This part tops the steel tower inside a pallet truck. It carries the sensor mast and the hand tiller. Dimensions run forward from the housing's rear face, on the middle line.

What it has to meet:
- Two upright plates below, their outer faces 110 mm apart, and a wall whose front face is at 6 mm.
- Mast axis at 65 mm: its foot has four M8 threads on a 50 mm circle, at 45° to the middle line, and cables come down its middle through a 30 mm way. The mast with its devices weighs about 14 kg.
- Tiller axis at 225 mm: a Ø35 spindle head turns here. The bearing housing hangs below by four M6 screws on a 90 mm circle, also at 45°; its flange is Ø104.
- A Ø12 pin turns with the tiller at 30 mm radius, and must be stopped at 60° to each side. With the tiller straight it stands in front of the tiller axis. Its full diameter ends 3.8 mm over the upright plates. An operator's push puts 167 N m on that stop.
- Space above ends 10 mm over the upright plates.
- 300 needed yearly.

A single 10 mm plate of S235 fills the height available and carries the mast on its upper face and the tiller's bearings on its lower one. It is laser-cut, then drilled and tapped in a jig.

It is 120 mm wide, so it stands 5 mm past the upright plates on each side and leaves a ledge for the fillet welds. The front end is a 60 mm radius round the tiller axis, which covers the bearing housing's flange.

The tiller's stop is cut into the plate itself: an arc slot 12.6 mm wide, ±60° at 30 mm radius. The pin meets its ends with 167/0.03 = 5.6 kN. The pin's full diameter meets 6.2 mm of the thickness. On 12 × 6.2 mm that is 75 MPa, so no separate stop is needed. About 5 mm of steel stays between the slot and the spindle's Ø37 hole.

The mast's screws come up from below through Ø9 holes, round a Ø30 cable hole. The M6 threads have the full 10 mm.

CAD program (CadQuery, mm):

```python
"""Tower cap."""

from math import cos, radians, sin
import cadquery as cq

CLEAR = {3: 3.4, 4: 4.5, 5: 5.5, 6: 6.6, 8: 9.0, 10: 11.0, 12: 13.5}
STEER_X = 225
WALL_T = 6
CAP_T, CAP_HALF = 10, 60
MAST_X = 65
PLUG_PCD = 50
MAST_WAY = 30
TURN_RANGE = 60
SPINDLE_HEAD = 35
HOUSING_PCD = 90
TURN_STOP_R = 30
TURN_STOP_D = 12


def polar(origin, r, angle):
    return origin[0] + r * cos(radians(angle)), origin[1] + r * sin(radians(angle))


def ring_of(origin, pcd, count, first=0):
    return [polar(origin, pcd / 2, first + k * 360 / count) for k in range(count)]


STEER_AT = (STEER_X, 0)

plate = (
    cq.Workplane("XY")
    .moveTo(WALL_T, -CAP_HALF)
    .lineTo(STEER_X, -CAP_HALF)
    .threePointArc((STEER_X + CAP_HALF, 0), (STEER_X, CAP_HALF))
    .lineTo(WALL_T, CAP_HALF)
    .close()
    .extrude(CAP_T)
)

holes = (
    cq.Workplane("XY")
    .pushPoints([(MAST_X, 0)]).circle(MAST_WAY / 2)
    .pushPoints(ring_of((MAST_X, 0), PLUG_PCD, 4, 45)).circle(CLEAR[8] / 2)
    .pushPoints([STEER_AT]).circle((SPINDLE_HEAD + 2) / 2)
    .pushPoints(ring_of(STEER_AT, HOUSING_PCD, 4, 45)).circle(6 / 2)
    .extrude(CAP_T)
)

# Arc slot for the turn stop, with round ends
slot_r = (TURN_STOP_D + 0.6) / 2
inner, outer = TURN_STOP_R - slot_r, TURN_STOP_R + slot_r
first_end = polar(polar(STEER_AT, TURN_STOP_R, -TURN_RANGE), slot_r, -TURN_RANGE - 90)
last_end = polar(polar(STEER_AT, TURN_STOP_R, TURN_RANGE), slot_r, TURN_RANGE + 90)
slot = (
    cq.Workplane("XY")
    .moveTo(*polar(STEER_AT, inner, -TURN_RANGE))
    .threePointArc(polar(STEER_AT, inner, 0), polar(STEER_AT, inner, TURN_RANGE))
    .threePointArc(last_end, polar(STEER_AT, outer, TURN_RANGE))
    .threePointArc(polar(STEER_AT, outer, 0), polar(STEER_AT, outer, -TURN_RANGE))
    .threePointArc(first_end, polar(STEER_AT, inner, -TURN_RANGE))
    .close()
    .extrude(CAP_T)
)

result = plate.cut(holes).cut(slot)
```
